The upper half of a pool cleaner's leaning tube joins an ASA body to the hose swivel. Take the body's rim as zero. Its socket goes 22.5 mm down, 57.4 mm across at the mouth and 55 mm from 10 mm down, with a 5 mm key at the back that ends 15 mm down. The top face is at 234.5 mm. There a bearing with a 50 mm flange drops in, 46.7 mm across its ribs and 32 mm long, and a collar with a 53 x 2 mm round thread screws over the last 5.5 mm. A 32 mm water tube stands inside on 45.6 mm spacers and must lift out at the top, with room for suction to pass round it. Loads are 150 N along the hose and a 100 N thumb push on any fin. It should look like part of a swimming animal, in sun and chlorine; 40,000 a year.

ASA stands the sun and takes solvent cement on the ASA body, so a stepped, tapered spigot fits the socket with 0.02 mm a side, and a notch for the key lines up the fins. The part is injection-moulded in two halves that also form the outside thread. A long core from below meets a short one from above.

The bore narrows upward to the bearing's seat, 46.8 mm at the top face, and still lets the 45.6 mm spacers through. Between rim and thread, walls of about 2.5 to 3.4 mm leave an open ring round the water tube. Two turns of thread, each about 160 mm long and 1.5 mm wide at the root, carry 150 N at 0.3 MPa.

A crest 3.5 mm thick and two side fins give the look. A thumb's 100 N, 20 mm above the crest's root blend and spread over 40 mm, makes about 25 MPa.

The part in build123d (millimetres):

```python
"""Upper housing. Z runs up the tube and X to its back; the body's rim, the brief's zero, lies at Z = 195."""

import functools
import math
from build123d import *

DRAFT = math.tan(math.radians(0.6))
FIN = 3.5
BODY_TOP, BODY_TOP_R = 195, 32.5
SHOULDER_TOP = 172.5
SOCKET_R, SOCKET_STEP, SOCKET_MOUTH_R = 27.5, 185, 28.7
KEY_W = 5
KEY_TOP = 180
HOUSING_R, HOUSING_TOP_R, RIM_TOP = 28.5, 26, 199
HOUSING_TOP, HOUSING_BORE_R, HOUSING_BORE_TAPER = 429.5, 23.5, math.tan(math.radians(0.5))
SEAT_R, SEAT_LENGTH = 23.4, 38  # takes the swivel bearing and the inner tube's spacers
CEMENT_GAP = 0.02  # a side: the tapered seats go together line to line, as solvent cement wants
CREST = [(26, 328), (34, 324), (43, 320.5), (49.5, 317), (53, 310), (54.5, 301), (54.5, 288), (53, 272), (49, 257), (43.5, 241), (37.5, 227), (33, 217), (31.5, 208), (31.5, 198)]
CREST_HOLES = [(44, 287, 11), (43, 272, 6.5), (42, 262, 4.5)]
SIDE_FIN = dict(apex=(21.5, 195), radius=280, sweep=27, run=25, thick=2)
SIDE_FIN_EDGE = [(18, 338), (28, 325), (31.5, 311), (32, 295), (32, 275), (33, 256), (34.5, 241), (35, 228), (32, 217), (26, 208), (22, 198)]
SIDE_RIB_X, SIDE_RIB_W, SIDE_RIB_TOP = 3, 3, 252
SCORES = [(10, 21, 271.5), (11.5, 20.5, 267.5)]
PIP_AT, PIP_ANGLE, PIP_LENGTH = 377, 134, 12
COLLAR_LOW = 424
COLLAR_R = 28.5
THREAD_D = 53
THREAD_PITCH = 2
THREAD_DEPTH = 1
THREAD_ROUND, THREAD_FLANK = 0.35, math.tan(math.radians(30))


def outline(corners, plane=Plane.XZ):
    with BuildSketch(plane) as sketch:
        Polygon(*(corner[:2] for corner in corners), align=None)
        for u, v, radius in (corner for corner in corners if len(corner) > 2):
            fillet(sketch.vertices().sort_by_distance((u, v, 0))[0], radius)
    return sketch.sketch


def fin(edge, root, holes, thick=FIN):
    """A fin in the middle plane, with a rounded edge and chamfered holes; root closes its outline inside the tube."""
    with BuildPart() as part:
        with BuildSketch(Plane.XZ):
            with BuildLine():
                Spline(*edge)
                Polyline(edge[-1], *root, edge[0])
            make_face()
        extrude(amount=thick / 2, both=True)
        fillet([e for e in part.edges().filter_by(GeomType.BSPLINE) if abs(e.center().Y) > 1], 1.2)
        for x, z, d in holes:
            section = [(0, -thick), (d / 2 + thick / 4, -thick), (d / 2, 0), (d / 2 + thick / 4, thick), (0, thick)]
            revolve(outline(section, Plane((x, 0, z))), Axis((x, 0, z), (0, 1, 0)), mode=Mode.SUBTRACT)
    return part.part


def root_blend(back, low, top):
    """The cove on both sides of a fin's root; back gives the X of the tube's back at a height."""
    with BuildPart() as part:
        with BuildSketch(Plane.XY.offset(low).shift_origin((back(low), 0, low))):
            with BuildLine():
                cove = ThreePointArc((-0.8, FIN + 1), (0.3, FIN / 2 + 0.6), (2.2, FIN / 2 - 0.5))
                Polyline(cove @ 1, (2.2, 0), (-0.8, 0), cove @ 0)
            make_face()
            mirror(about=Plane.XZ)
        run = Vector(back(top) - back(low), 0, top - low)
        extrude(amount=run.length, dir=run.normalized())
    return part.part


def blades(edge, apex, radius, sweep, run, thick):
    """A left and a right blade: an arc from the apex and a straight run in side view, thinning toward the tips for draft."""
    span = max(y for y, _ in edge) + 2
    x, z = apex
    rise = span * DRAFT / 2
    section = [(x + rise, 0), (x - rise, span), (x - rise - thick, span), (x - 3 * rise - thick, 0)]
    hinge = Axis((x - radius, 0, z), (0, -1, 0))
    with BuildPart() as part:
        start = outline(section, Plane.XY.offset(z))
        revolve(start, hinge, sweep)
        extrude(start.rotate(hinge, sweep), run, dir=Vector(0, 0, 1).rotate(Axis((0, 0, 0), hinge.direction), sweep))
        with BuildSketch(Plane.YZ):
            with BuildLine():
                Spline(*edge)
                Polyline(edge[-1], (-FIN, edge[-1][1]), (-FIN, edge[0][1]), edge[0])
            make_face()
        extrude(amount=radius, both=True, mode=Mode.INTERSECT)
        fillet([e for face in part.faces().filter_by(GeomType.EXTRUSION) for e in face.edges() if e.geom_type != GeomType.LINE], 0.8)
        mirror(about=Plane.XZ)
    return part.part


def housing_r(height):
    return HOUSING_R + (HOUSING_TOP_R - HOUSING_R) * (height - RIM_TOP) / (COLLAR_LOW - RIM_TOP)


def housing_bore_r(height):
    return HOUSING_BORE_R + (HOUSING_TOP - height) * HOUSING_BORE_TAPER


SPIGOT_END = SHOULDER_TOP + 0.5
SEAT_LOW = HOUSING_TOP - SEAT_LENGTH
HOUSING_BORE = [(housing_bore_r(SPIGOT_END) + 0.3, SPIGOT_END), (housing_bore_r(SPIGOT_END + 0.3), SPIGOT_END + 0.3), (housing_bore_r(SEAT_LOW - 5), SEAT_LOW - 5),
                (SEAT_R - SEAT_LENGTH * DRAFT, SEAT_LOW)]
THREAD_ROOT_R = THREAD_D / 2 - THREAD_DEPTH


def thread_ridge(envelope, play=0.0):
    """A right-hand ridge with a round crest, within a turned envelope; with play, the groove that it runs in, drawn tight on its lower flank."""
    start, inner = COLLAR_LOW - THREAD_PITCH, THREAD_ROOT_R - 0.1
    apex, middle = THREAD_D / 2 + THREAD_ROUND + 1.5 * play, start + 0.7 * play
    half = (apex - inner) * THREAD_FLANK
    with BuildPart() as part:
        path = Helix(THREAD_PITCH, 5 * THREAD_PITCH, THREAD_D / 2, (0, 0, start), mode=Mode.PRIVATE)
        sweep(outline([(inner, middle - half), (apex, middle, THREAD_ROUND + play / 2), (inner, middle + half)]), path, is_frenet=True)
        revolve(outline(envelope), Axis.Z, mode=Mode.INTERSECT)
    return part.part


@functools.cache
def make_upper_housing():
    low, mouth = SOCKET_R - CEMENT_GAP, SOCKET_MOUTH_R - CEMENT_GAP
    end = low - (SOCKET_STEP - SPIGOT_END) * DRAFT
    spigot = [(end - 0.4, SPIGOT_END), (end, SPIGOT_END + 0.6), (low, SOCKET_STEP + 0.5), (mouth - (BODY_TOP - SOCKET_STEP) * DRAFT, SOCKET_STEP + 1.5), (mouth, BODY_TOP)]
    rim = [(BODY_TOP_R - 0.4, BODY_TOP), (BODY_TOP_R, BODY_TOP + 0.4), (BODY_TOP_R, RIM_TOP - 0.5, 1.5), (HOUSING_R, RIM_TOP + 0.5, 0.8)]
    neck = [(THREAD_ROOT_R, COLLAR_LOW), (THREAD_ROOT_R, HOUSING_TOP)]
    threaded = [(0, COLLAR_LOW + 0.2), (THREAD_ROOT_R - 0.2, COLLAR_LOW + 0.2), (COLLAR_R, COLLAR_LOW + 1.5), (COLLAR_R, HOUSING_TOP - 1.5), (THREAD_ROOT_R - 0.2, HOUSING_TOP - 0.1),
                (0, HOUSING_TOP - 0.1)]
    with BuildPart() as part:
        revolve(outline([(0, SPIGOT_END), *spigot, *rim, (HOUSING_TOP_R, COLLAR_LOW), *neck, (0, HOUSING_TOP)]), Axis.Z)
        add(thread_ridge(threaded))
        add(fin(CREST, [(20, CREST[-1][1]), (20, CREST[0][1])], CREST_HOLES))
        add(root_blend(housing_r, RIM_TOP - 2, CREST[1][1] + 1))
        add(blades(SIDE_FIN_EDGE, **SIDE_FIN))
        with BuildSketch(Plane.XY.offset(RIM_TOP - 1)):  # a tapering rib on each side
            with Locations((SIDE_RIB_X, 0)):
                SlotOverall(2 * BODY_TOP_R - 1.5, SIDE_RIB_W, rotation=90)
        with BuildSketch(Plane.XY.offset(SIDE_RIB_TOP)):
            with Locations((SIDE_RIB_X, 0)):
                SlotOverall(2 * HOUSING_TOP_R + 2, SIDE_RIB_W, rotation=90)
        loft(ruled=True)
        with Locations(*(Rot(0, 0, side * PIP_ANGLE) * Pos(housing_r(PIP_AT) - 0.8, 0, PIP_AT) for side in (1, -1))):
            Cylinder(1.6, PIP_LENGTH - 3.2)
            with Locations((0, 0, PIP_LENGTH / 2 - 1.6), (0, 0, 1.6 - PIP_LENGTH / 2)):
                Sphere(1.6)
        for x0, x1, z in SCORES:
            r = housing_r(z)
            first, last = (math.degrees(math.acos(x / r)) for x in (x1, x0))
            for start in (first, -last):
                revolve(outline([(r - 0.6, z), (r + 0.5, z - 1.1), (r + 0.5, z + 1.1)]).rotate(Axis.Z, start), Axis.Z, last - first, mode=Mode.SUBTRACT)
        revolve(outline([(0, SPIGOT_END), *HOUSING_BORE, (SEAT_R, HOUSING_TOP - 0.4), (SEAT_R + 0.4, HOUSING_TOP), (0, HOUSING_TOP)]), Axis.Z, mode=Mode.SUBTRACT)
        with BuildSketch(Plane.XY.offset(SPIGOT_END)):  # notch for the key
            with Locations((SOCKET_R, 0)):
                Rectangle(2 * KEY_W, KEY_W + 0.4)
        extrude(amount=KEY_TOP - SPIGOT_END + 0.5, taper=1, mode=Mode.SUBTRACT)
    return part.part


result = make_upper_housing()
```
